Hot paraffin at up to 75 °C and 1.6 kPa runs from a heated block into a hand-held steel mould, which may knock against the nozzle that this brief asks for. With the block's underside as datum, the nozzle screws into an M8 x 1 thread 7.3 mm deep, offers a 3.5 mm round edge 6 mm above the datum to the cone of a metering needle, and lets the wax out 26.5 mm below it. On the way down it passes freely through a 12 mm hole in the arm's steel floor, about 4 mm below the datum, in front of a bracket whose face is 10 mm behind the axis; a spanner reaches it only below the arm, and 2,000 are made a year.

All the working surfaces lie on one axis, so the nozzle is turned from bar. Stainless 303 machines easily, resists wax, and dents less than aluminium when a steel mould strikes the tip.

- **Bore.** It is 3.5 mm all the way, and its upper rim is the needle's seat. Over 32.5 mm it holds 9.6 x 32.5 = 310 mm³, so it adds only 0.3 mL to what can drip after the flow stops.
- **Seat height.** A shoulder on the block fixes the rim 6 mm up. A 2 mm relief beside the shoulder lets it close fully against the block.
- **Body.** At 10 mm across it clears the arm's hole, so the arm doesn't draw heat from it, and stays 5 mm from the bracket.
- **Tip.** A 45 degree cone ends at 5 mm, leaving a rim 0.75 mm wide with little face for a drop to cling to.
- **Flats.** Two flats, 8 mm apart, are at the tip, where the spanner reaches.

CAD program (OpenSCAD, mm):

```openscad
// Nozzle.

$fn = 96;
eps = 0.01;

BLOCK_Z = [180.5, 207];
NOZZLE_D = 10;
NOZZLE_Z = 154;
NOZZLE_BORE = 3.5;
NOZZLE_FLATS = [8, 7];  // across and long, for a spanner
THREAD_L = 6;

NOZZLE_L = BLOCK_Z[0] - NOZZLE_Z;
NOZZLE_RELIEF = [6.6, 0, 2];  // diameter, from, to
NOZZLE = [
    [6.6, THREAD_L],
    [8, THREAD_L - 0.7],
    [8, NOZZLE_RELIEF[2]],
    [NOZZLE_RELIEF[0], NOZZLE_RELIEF[2]],
    [NOZZLE_RELIEF[0], NOZZLE_RELIEF[1]],
    [NOZZLE_D, 0],
    [NOZZLE_D, 2.5 - NOZZLE_L],
    [5, -NOZZLE_L]
];

// An outline of [diameter, z], closed along the axis and revolved about z.
module spindle(profile) {
    rotate_extrude()
        polygon([
            [0, profile[0][1]],
            for (c = profile) [c[0] / 2, c[1]],
            [0, profile[len(profile) - 1][1]]
        ]);
}

difference() {
    spindle(NOZZLE);

    translate([0, 0, -NOZZLE_L - eps])
        cylinder(d = NOZZLE_BORE, h = THREAD_L + NOZZLE_L + 2 * eps);

    for (s = [-1, 1])
        translate([0, s * (NOZZLE_FLATS[0] / 2 + 1), -NOZZLE_L + (NOZZLE_FLATS[1] - eps) / 2])
            cube([NOZZLE_D, 2, NOZZLE_FLATS[1] + eps], center = true);
}
```
